Lower half of a palm-sized folding quadcopter's body. Datum: floor, midway between the rotors, nose at -y; mm.

- Upper shell: meets at z 11.5; 1.4 x 4 screws from below at (0, -33) and (0, 34).
- Arms turn on vertical axes at (±19.5, 30.5), open 22° back of square, folding 105° forward, and at (±21.2, -27.1), open 33° forward, folding 110° back. Eye: bore 5.2, z 9.1 to 13.9.
- A 2.8 boss of the upper shell comes down each axis to z 8.7, for a screw from below.
- Each eye's rim (radius 4.3) is a cam: 25° flanks, 51.5° either side of its back. This part presses on it for a click at both ends.
- Circuit board: underside z 10.4; screws at (0, -25.3) and (0, 21.2); half-round notches, 1.8 wide, in its edges at (11.4, 12) and (-11.4, -6.5).
- Motor leads: a pair, each 0.6 thick, comes in past each hinge to its own plug on the board, which it enters at (±7, ±23.5), z 12.15. This part holds each pair in front of its plug.
- Cell 6 x 20 x 26.5, its plug in front, changed from below through a sliding door. The door slides 1.4 forward to shut. Its front tabs then hook over the bay's front edge, its rear tabs (3 wide) pass through the floor at x ±6.5, y 21 to 22, and its barb (3 wide) at x 0, y 24.7 to 26.5.
- Load: 15 N on an arm, 20 from its axis, against its stop.
- 100,000 a year.

The shell has to be body, hinge and spring at once, so I mould it in ABS, which is stiff enough for posts, flexes in a thin leaf and takes tapping screws.

- **Posts.** 5.0 mm outside for the 5.2 eye, bored 3.0 for the boss. The open arm's stop, 4.6 mm from the axis, takes 300/4.6 = 65 N, so the post takes 50 N, 2.5 mm above its collar: 12 MPa in bending.
- **Springs.** Each leaf is 7.8 mm long and thins from 2.0 to 1.1 mm; its height falls too, for an even stress. The tooth is bent 0.3 mm at the stops and 0.6 mm between them. Windows in the floor let the mould reach the leaves from below.
- **Bay.** 21 x 40 mm and 7 mm deep under the board. Its walls carry the board, and two ribs reach in to keep the cell off its plug.
- **Walls.** 1.0 mm, with 1.2 mm floors under the posts.

The part in build123d (millimetres):

```python
"""Lower shell."""

import math
from bisect import bisect
from functools import cache
from build123d import *

MOTOR_SQUARE = 76
ARM_LENGTH = 20  # hinge axis to rotor axis
REAR_SWEEP, FRONT_SWEEP = 22, 33  # open arms, from the cross axis
REAR_FOLD, FRONT_FOLD = 105, 110  # travel toward the flank
SEAM = 11.5  # joint face of both shells, and of each arm and its cover
WALL = 1
DRAFT, PIN_DRAFT = 2, 0.6
LEAD_IN = 0.3
CORNERS = [("rear right", 1, 1, 17), ("rear left", -1, 1, 110), ("front left", -1, -1, 22), ("front right", 1, -1, 80)]
HEAD_D = 2.7
PILOT_D, CLEAR_D, BOSS_D = 1.1, 1.6, 3.1
HULL = (
    (-37.5, 6.8, 4.8, 13.5, 13.8, 4.4, 9.6, 9.4),
    (-35.5, 11.4, 6.9, 16.0, 16.6, 7.0, 7.0, 6.6),
    (-32.5, 14.9, 8.5, 17.9, 18.7, 9.0, 4.6, 4.1),
    (-28.0, 17.3, 9.9, 19.2, 20.2, 10.3, 2.4, 1.8),
    (-20.0, 18.3, 11.2, 20.2, 21.5, 11.0, 0.9, 0.3),
    (-9.0, 18.1, 11.3, 20.4, 22.0, 11.1, 0.5, 0.0),
    (4.0, 17.4, 9.6, 20.3, 22.0, 11.0, 0.5, 0.0),
    (15.0, 16.4, 7.5, 19.7, 21.4, 10.4, 0.9, 0.3),
    (23.0, 15.1, 5.9, 19.0, 20.5, 9.3, 2.0, 1.4),
    (28.5, 13.5, 4.7, 18.3, 19.6, 7.9, 3.6, 3.0),
    (34.0, 10.7, 3.4, 17.3, 18.3, 5.9, 5.6, 5.1),
    (40.0, 6.4, 2.0, 15.7, 16.3, 3.4, 8.0, 7.7),
    (44.5, 2.7, 0.9, 13.9, 14.2, 1.3, 9.9, 9.7),
    (46.0, 1.1, 0.4, 12.8, 13.0, 0.5, 10.6, 10.5),
)
NOSE_Y, TAIL_Y = HULL[0][0], HULL[-1][0]
BELLY_Z = 3.4  # flat of the belly
SHELL_SCREWS = [(0, -33), (0, 34)]
WELL_D = 4  # room for the driver at a shell screw
SHOULDER_HALF, SHOULDER_TIP, SHOULDER_ROOT = 6.1, 5.4, 12  # from the hinge axis
SHOULDER_FLARE, SHOULDER_R, SHOULDER_CHAMFER = 6, 3.8, 1.1
SHOULDER_H, SHOULDER_WALL = 4, 1.2  # each side of the seam; the floor carries the post, the roof a screw boss
POST_D = 5
END_PLAY = 0.1
PIN_D, PIN_PLAY = 2.8, 0.2  # the upper shell's screw boss reaches down into the hollow post
THRUST_D = 6.4  # collars that the eye lies between
EYE_R = 4.3
CAM_HALF = 51.5
CLICK, PRELOAD, TOOTH_R = 0.6, 0.3, 0.5  # the leaf is drawn unsprung: the crest bends it by CLICK, each flank at its stop by PRELOAD
LEAF_L, LEAF_ROOT_T, LEAF_TIP_T, LEAF_GAP, LEAF_FLARE = 7.8, 2, 1.1, 0.1, 0.4
LEAF_LEAN = 12  # from the cam's tangent, so that the tooth lifts straight off it and wedges neither way
LEAF_BOTTOM, LEAF_TIP_H, LEAF_ROOT_H = 9.1, 2.3, 4.8  # the leads cross its low tip
ANCHOR = [((-8.1, 4.3), 2.2), ((-8.2, 6.3), 1.5)]  # rib from the leaf's root to the shoulder's corner: end and width of its tall and its low part
ARM_W = 6.8
ARM_H = 2.4
LEAD_D = 0.6
CELL_T = 6
CELL_L = 26.5
CELL_Y = 3.8
BAY_HALF, BAY_FRONT, BAY_REAR, BAY_OPEN_H, BAY_WALL_L = 10.5, -22.6, 17.5, 1.4, 9
RIB_YS, CELL_STOP = [CELL_Y - CELL_L / 2 - 0.9, 8], 2.5  # ribs from the bay to the flanks; the front pair reaches into the bay
DOOR_PLAY = 0.15
TAB_W, TAB_REACH = 3, 1.3
REAR_TAB = (6.5, 21)
DOOR_SLIDE = TAB_REACH + 0.1
BARB_Y = 26.5
BARB_W = 3
BARB_L = 1.8
PAD_ROOM = 1
BOARD_T, BOARD_Z = 0.8, BELLY_Z + CELL_T + PAD_ROOM
BOARD_TOP = BOARD_Z + BOARD_T
BOARD_HALF = 11.4
BOARD_SCREWS = [(0, -25.3), (0, 21.2)]
BOARD_PEGS, BOARD_PEG_D = [(BOARD_HALF, 12), (-BOARD_HALF, -6.5)], 1.8
SOCKET_X = 7
SOCKET_SIZE = (4.2, 4.5, 1.6)
PLUG_SIZE = (3, 3.9, 1.3)
FORK_Y, FORK_W, FORK_H = 26.3, 3.4, 1.4  # a slotted rib pinches each pair of leads in front of its plug
BOTTOM = (Align.CENTER, Align.CENTER, Align.MIN)
TOP = (Align.CENTER, Align.CENTER, Align.MAX)


def heading(side, end):
    """Direction of an open arm."""
    sweep = REAR_SWEEP if end > 0 else -FRONT_SWEEP
    return sweep if side > 0 else 180 - sweep


def fold(side, end):
    """Turn of an arm from open to folded."""
    return -side * end * (REAR_FOLD if end > 0 else FRONT_FOLD)


def rotor_place(side, end):
    return Location((side * MOTOR_SQUARE / 2, end * MOTOR_SQUARE / 2, 0), heading(side, end))


def hinge_place(side, end):
    return rotor_place(side, end) * Location((-ARM_LENGTH, 0, 0))


QUARTERS = [(side, end) for _, side, end, _ in CORNERS]
HINGES = [hinge_place(*q) for q in QUARTERS]


@cache
def curve(rows, column):
    """A cubic spline through one column of a table, as a function of the first."""
    xs, vs = [r[0] for r in rows], [r[column] for r in rows]
    steps = [b - a for a, b in zip(xs, xs[1:])]
    rates = [(b - a) / step for a, b, step in zip(vs, vs[1:], steps)]
    slopes = [*rates, rates[-1]]
    for _ in range(20):
        slopes[0], slopes[-1] = 2 * rates[0] - slopes[1], 2 * rates[-1] - slopes[-2]
        for k in range(1, len(steps)):
            before, after = steps[k - 1], steps[k]
            slopes[k] = (after * (3 * rates[k - 1] - slopes[k - 1]) + before * (3 * rates[k] - slopes[k + 1])) / (2 * (before + after))

    def value(x):
        x = min(max(x, xs[0]), xs[-1])
        k = min(bisect(xs, x), len(xs) - 1) - 1
        step = steps[k]
        t = (x - xs[k]) / step
        return (1 - t) ** 2 * ((1 + 2 * t) * vs[k] + t * step * slopes[k]) + t * t * ((3 - 2 * t) * vs[k + 1] + (t - 1) * step * slopes[k + 1])

    return value


def inside(line, y, inset, way=1):
    """The curve that runs parallel to a hull line, so far inside it."""
    reach = (way * line(y + inset * math.sin(t)) - inset * math.cos(t) for t in (math.radians(a) for a in range(-90, 91, 2)))
    return way * (min(reach) if inset > 0 else max(reach))


def hull_section(y, way, inset):
    """Across the canopy (way 1) or the belly (way -1): two facets at the spine and two round flanks, which run on past the seam."""
    first = 2 if way > 0 else 5
    half = inside(curve(HULL, 1), y, inset)
    crease_x = inside(curve(HULL, first), y, 0.45 * inset)
    crease_z = inside(curve(HULL, first + 1), y, 0.94 * inset, way)
    spine_z = inside(curve(HULL, first + 2), y, inset, way)
    rim_z = SEAM - way * (0.3 + 0.2 * max(inset, 0))
    rise, run = crease_z - rim_z, half - crease_x
    ridge = 0.45 * min(max((y + 15) / 30, 0), 1)  # the spine's edge fades toward the nose
    flank = [(half, rim_z), (half - 0.03 * abs(rise), rim_z + 0.52 * rise), (half - 0.3 * run, rim_z + 0.66 * rise), (crease_x, crease_z)]
    facet = [(crease_x, crease_z), (crease_x / 2, spine_z + ridge * (crease_z - spine_z)), (0, spine_z)]
    edges = [Edge.make_bezier(*((side * x, y, z) for x, z in points[::side])) for side, points in ((1, flank), (1, facet), (-1, facet), (-1, flank))]
    return Wire([*edges, Edge.make_line((-half, y, rim_z), (half, y, rim_z))])


@cache
def hull(way, inset=0.0):
    start, end, count = NOSE_Y + (1.2 if inset > 0 else 1) * inset, TAIL_Y - (2.3 if inset > 0 else 1) * inset, 26
    spread = [0.25 * k / count + 0.375 * (1 - math.cos(math.pi * k / count)) for k in range(count + 1)]
    return Solid.make_loft([hull_section(start + (end - start) * s, way, inset) for s in spread])


def shoulder_plan(z, inset):
    flare = math.tan(math.radians(SHOULDER_FLARE))
    half, tip = SHOULDER_HALF - inset * math.hypot(1, flare), SHOULDER_TIP - inset
    edge = [(-SHOULDER_ROOT, half + SHOULDER_ROOT * flare), (tip, half - tip * flare)]
    with BuildSketch(Plane.XY.offset(z)) as plan:
        Polygon(*((x, -y) for x, y in edge), *edge[::-1], align=None)
        fillet(plan.vertices().group_by(Axis.X)[-1], SHOULDER_R - inset)
    return plan.sketch


@cache
def shoulder(way, inset=0.0):
    """The upper (way 1) or lower half of a shoulder, about its hinge axis: a drafted wall with a bevelled edge."""
    height, bevel = SHOULDER_H - inset * SHOULDER_WALL / WALL, SHOULDER_CHAMFER - 0.55 * inset
    lean = (height - bevel) * math.tan(math.radians(DRAFT))
    with BuildPart() as lug:
        loft([shoulder_plan(SEAM + way * z, inset + step) for z, step in ((0, 0), (height - bevel, lean), (height, lean + bevel))], ruled=True)
    return lug.part


@cache
def skin(way, inset=0.0):
    """Half of the body with its four shoulders, solid, or the room so far inside it."""
    with BuildPart() as body:
        add(hull(way, inset))
        split(bisect_by=Plane.XY.offset(SEAM), keep=Keep.TOP if way > 0 else Keep.BOTTOM)
        if way < 0:
            split(bisect_by=Plane.XY.offset(BELLY_Z + inset))
        with Locations(*HINGES):
            add(shoulder(way, inset))
    return body.part


@cache
def arm_sweeps():
    """The slots that the arms swing in; their ends are the stops."""
    half, reach = ARM_W / 2, 9
    with BuildPart() as slots:
        for quarter, hinge in zip(QUARTERS, HINGES):
            turn = fold(*quarter)
            way = math.copysign(1, turn)
            folded = [Vector(x, way * half).rotate(Axis.Z, turn) for x in (reach, 0)]
            corners = [(0, -way * half), (reach, -way * half), (reach, way * reach), *folded]
            with BuildSketch(Plane(hinge).offset(SEAM)):
                Polygon(*corners[:: int(way)], align=None)
            extrude(amount=ARM_H + 1.5 * END_PLAY, both=True)
    return slots.part


def pilot(depth):
    """A cored hole for a tapping screw, from z = 0 upward, with its draft."""
    mouth = PILOT_D / 2 + 0.02
    return Solid.make_cone(mouth, drafted(mouth, depth), depth)


def drafted(radius, height):
    """What is left of a radius after so much height of draft."""
    return radius - height * math.tan(math.radians(PIN_DRAFT))


def turned(x, y, angle):
    return Vector(x, y).rotate(Axis.Z, angle)


LEAF_ANGLE = 180 + CAM_HALF - LEAF_LEAN  # the way that the leaf bends, for an arm that folds anticlockwise
LEAF_FACE = EYE_R + LEAF_GAP
LEAF_ROOT = (EYE_R - CLICK + TOOTH_R) * math.sin(math.radians(LEAF_LEAN)) - LEAF_L


def leaf_plan(travel, z, inset):
    """A leaf about its hinge axis. Its tooth is so wide that it meets one flank of the cam with the arm open, and the other with it folded."""
    tip_r, middle = EYE_R - CLICK, 180 + travel / 2
    flat = (tip_r + TOOTH_R) * math.sin(math.radians(travel / 2 - CAM_HALF))
    nose = [turned(tip_r, -flat - 0.6 * TOOTH_R, middle), turned(tip_r, flat + 1.3 * TOOTH_R, middle)]
    heel = turned((LEAF_FACE + LEAF_TIP_T) / math.cos(math.radians(middle - LEAF_ANGLE + 2)), flat + 0.2 * TOOTH_R, middle)
    face = [turned(LEAF_FACE - flare, LEAF_ROOT + along, LEAF_ANGLE) for flare, along in ((LEAF_FLARE, 0), (0, 3 * LEAF_FLARE), (0, LEAF_L - 1.4 * TOOTH_R))]
    with BuildSketch(Plane.XY.offset(z)) as plan:
        Polygon(turned(LEAF_FACE + LEAF_ROOT_T, LEAF_ROOT, LEAF_ANGLE), heel, *nose[::-1], *face[::-1], align=None)
        offset(amount=-inset - (z - LEAF_BOTTOM - LEAF_TIP_H / 2) * math.tan(math.radians(PIN_DRAFT)), kind=Kind.INTERSECTION)
        corners = plan.vertices().sort_by_distance(heel)
        fillet(corners[1:] if inset else corners[1:4], TOOTH_R)
        fillet(plan.vertices().sort_by_distance(heel)[0], LEAF_TIP_T)
    return plan.sketch


def at_hinges(make):
    """Four copies of what is drawn for an arm that folds anticlockwise, mirrored where it folds the other way."""
    turns = [fold(*quarter) for quarter in QUARTERS]
    return [hinge * (make(turn) if turn > 0 else make(-turn).mirror(Plane.XZ)) for turn, hinge in zip(turns, HINGES)]


@cache
def leaf(travel):
    along = Plane(origin=(0, 0, LEAF_BOTTOM), x_dir=turned(0, 1, LEAF_ANGLE), z_dir=turned(1, 0, LEAF_ANGLE))
    with BuildPart() as spring:
        loft([leaf_plan(travel, LEAF_BOTTOM + height, 0) for height in (0, LEAF_ROOT_H)], ruled=True)
        with BuildSketch(along):  # it falls toward its tip, for an even stress
            Polygon((LEAF_ROOT + 1, LEAF_ROOT_H), (0, LEAF_TIP_H), (LEAF_L, LEAF_TIP_H), (LEAF_L, LEAF_ROOT_H), align=None)
        extrude(amount=2 * LEAF_FACE, mode=Mode.SUBTRACT)
        with Locations((0, 0, LEAF_BOTTOM + LEAF_TIP_H)):  # lead-in for the cam
            Cone(EYE_R - CLICK - 0.1, EYE_R - CLICK + PRELOAD + 0.1, PRELOAD + 0.2, align=TOP, mode=Mode.SUBTRACT)
    return spring.part


@cache
def leaf_window(travel):
    """The mould reaches the leaf's underside through the floor."""
    with BuildPart() as window:
        loft([leaf_plan(travel, z, -0.2) for z in (BELLY_Z, LEAF_BOTTOM)], ruled=True)
        with BuildSketch(Plane.XY.offset(SEAM - SHOULDER_H)):  # so that no fin of the flank is left beside it
            with Locations(Location(turned(LEAF_FACE, LEAF_ROOT, LEAF_ANGLE), LEAF_ANGLE)):
                RectangleRounded(3 * WALL, LEAF_L - 1.5, 0.3, align=(Align.CENTER, Align.MIN))
        extrude(amount=BELLY_Z - SEAM + SHOULDER_H, taper=-PIN_DRAFT)
    return window.part


@cache
def leaf_anchor(travel):
    start = turned(LEAF_FACE + LEAF_ROOT_T / 2, LEAF_ROOT - 0.4, LEAF_ANGLE)
    with BuildPart() as anchor:
        for (end, width), top in zip(ANCHOR, (LEAF_BOTTOM + LEAF_ROOT_H, SEAM - END_PLAY)):
            with BuildSketch(Plane.XY.offset(top)):
                SlotCenterPoint((start + end) / 2, end, width)
            extrude(amount=BELLY_Z - top, taper=-PIN_DRAFT)
            start = Vector(end)
    return anchor.part


@cache
def hinge_post():
    """From the shoulder's floor: a collar for the eye, and the post that locates the arm as it is put on."""
    collar, top, bore = SHOULDER_H - SHOULDER_WALL - ARM_H - END_PLAY, SHOULDER_H - SHOULDER_WALL + ARM_H, (PIN_D + PIN_PLAY) / 2
    inner, outer = drafted(bore, -top), drafted(POST_D / 2, top - collar)
    with BuildPart() as post:
        with BuildSketch(Plane.XZ):
            Polygon((bore, 0), (THRUST_D / 2, 0), (THRUST_D / 2 - 0.03, collar), (POST_D / 2, collar), (outer, top - 2 * LEAD_IN), (outer - LEAD_IN * 0.7, top),
                    (inner + LEAD_IN / 2, top), (inner, top - LEAD_IN), align=None)
        revolve(axis=Axis.Z)
    return post.part


@cache
def make_lower_shell():
    lug_z, floor_z, fork_z = SEAM - SHOULDER_H, BELLY_Z + WALL, BOARD_TOP + SOCKET_SIZE[2] - (PLUG_SIZE[2] + LEAD_D) / 2
    fingers = [(side * (curve(HULL, 1)(y) - WALL - 0.75), y) for side in (-1, 1) for y in RIB_YS]
    with BuildPart() as fittings:
        with BuildSketch(Plane.XY.offset(BOARD_Z)):  # the bay's walls carry the board
            with Locations(*((side * (BAY_HALF + 0.1 + WALL / 2), y + 1) for side in (-1, 1) for y in RIB_YS)):
                Rectangle(WALL, BAY_WALL_L)
            with Locations((0, BAY_REAR + 0.1 + WALL / 2)):
                Rectangle(2 * SOCKET_X - 5, WALL)
            with Locations(*BOARD_SCREWS):
                Circle(BOSS_D / 2)
        extrude(amount=BELLY_Z - BOARD_Z, taper=-PIN_DRAFT)
        with BuildSketch(Plane.XY.offset(BOARD_Z - 1)):
            for y, start in zip(RIB_YS, (BAY_HALF - CELL_STOP, BAY_HALF + 0.5)):
                with Locations((start, y)):
                    Rectangle(12, WALL, align=(Align.MIN, Align.CENTER))
            mirror(about=Plane.YZ)
        extrude(amount=BELLY_Z - BOARD_Z + 1, taper=-PIN_DRAFT)
        with BuildSketch(Plane.XY.offset(SEAM)):
            with Locations(*fingers):
                Rectangle(2.8, WALL)
        extrude(amount=-3, taper=-PIN_DRAFT)
        with BuildSketch(Plane.XY.offset(SEAM)):  # wells of the shell screws
            with Locations(*SHELL_SCREWS):
                Circle(WELL_D / 2 + WALL)
        extrude(amount=BELLY_Z - SEAM, taper=-PIN_DRAFT)
        add(at_hinges(leaf_anchor))
        with BuildSketch(Plane.XY.offset(fork_z + FORK_H)):
            with GridLocations(2 * SOCKET_X, 2 * FORK_Y, 2, 2):
                Rectangle(FORK_W, WALL)
        extrude(amount=BELLY_Z - fork_z - FORK_H, taper=-PIN_DRAFT)
        with Locations((0, 0, fork_z)):
            with GridLocations(2 * SOCKET_X, 2 * FORK_Y, 2, 2):
                Box(2 * LEAD_D - 0.1, 2 * WALL, FORK_H, align=BOTTOM, mode=Mode.SUBTRACT)
        standing = split(fittings.part, Plane.XY.offset(SEAM), Keep.TOP, mode=Mode.PRIVATE)
        add(skin(-1, WALL / 2), mode=Mode.INTERSECT)
        add(standing)
    with BuildPart() as shell:
        add(skin(-1))
        add(skin(-1, WALL), mode=Mode.SUBTRACT)
        add(arm_sweeps(), mode=Mode.SUBTRACT)
        add(fittings.part)
        add(at_hinges(leaf_window), mode=Mode.SUBTRACT)
        add(at_hinges(leaf))
        with BuildSketch(Plane.XY.offset(BOARD_TOP + 0.4)):
            with Locations(*((x + math.copysign(0.15, x), y) for x, y in BOARD_PEGS)):
                Circle(BOARD_PEG_D / 2)
        extrude(amount=floor_z - 0.4 - BOARD_TOP - 0.4, taper=-PIN_DRAFT)
        with BuildSketch(Plane.XY.offset(SEAM)):  # fingers on the ribs locate the canopy's rim
            with Locations(*fingers):
                Rectangle(1.2, WALL)
        extrude(amount=0.9, taper=DRAFT)
        with Locations((0, (BAY_FRONT + BAY_REAR) / 2, BELLY_Z)):
            Box(2 * BAY_HALF, BAY_REAR - BAY_FRONT, 2 * BAY_OPEN_H, mode=Mode.SUBTRACT)
        with Locations(*HINGES):
            with Locations((0, 0, lug_z + SHOULDER_WALL)):
                add(hinge_post())
            with Locations((0, 0, lug_z)):
                Cone(HEAD_D / 2 + 0.9, HEAD_D / 2 + 1.2, 0.7, align=TOP)
                Cylinder(HEAD_D / 2 + 0.2, 0.7, align=TOP, mode=Mode.SUBTRACT)
                Cylinder(CLEAR_D / 2, 3, mode=Mode.SUBTRACT)
        with BuildSketch(Plane.XY.offset(SEAM - WALL)):
            with Locations(*SHELL_SCREWS):
                Circle(WELL_D / 2)
        extrude(amount=-SEAM, taper=-PIN_DRAFT, mode=Mode.SUBTRACT)
        with Locations(*((x, y, SEAM) for x, y in SHELL_SCREWS)):
            Hole(CLEAR_D / 2, 2)
        with Locations(*(Location((x, y, BOARD_Z), (180, 0, 0)) for x, y in BOARD_SCREWS)):
            add(pilot(BOARD_Z - floor_z), mode=Mode.SUBTRACT)
        with BuildSketch(Plane.XY.offset(BELLY_Z)):  # windows for the door's rear tabs and its barb
            with Locations(*((side * REAR_TAB[0], REAR_TAB[1] + (WALL + DOOR_SLIDE) / 2) for side in (-1, 1))):
                Rectangle(TAB_W + 2 * DOOR_PLAY, WALL + DOOR_SLIDE + 2 * DOOR_PLAY)
            with Locations((0, BARB_Y - BARB_L / 2)):
                Rectangle(BARB_W + 2 * DOOR_PLAY, BARB_L + 2 * DOOR_PLAY)
        extrude(amount=WALL, mode=Mode.SUBTRACT)
    return shell.part


result = make_lower_shell()
```
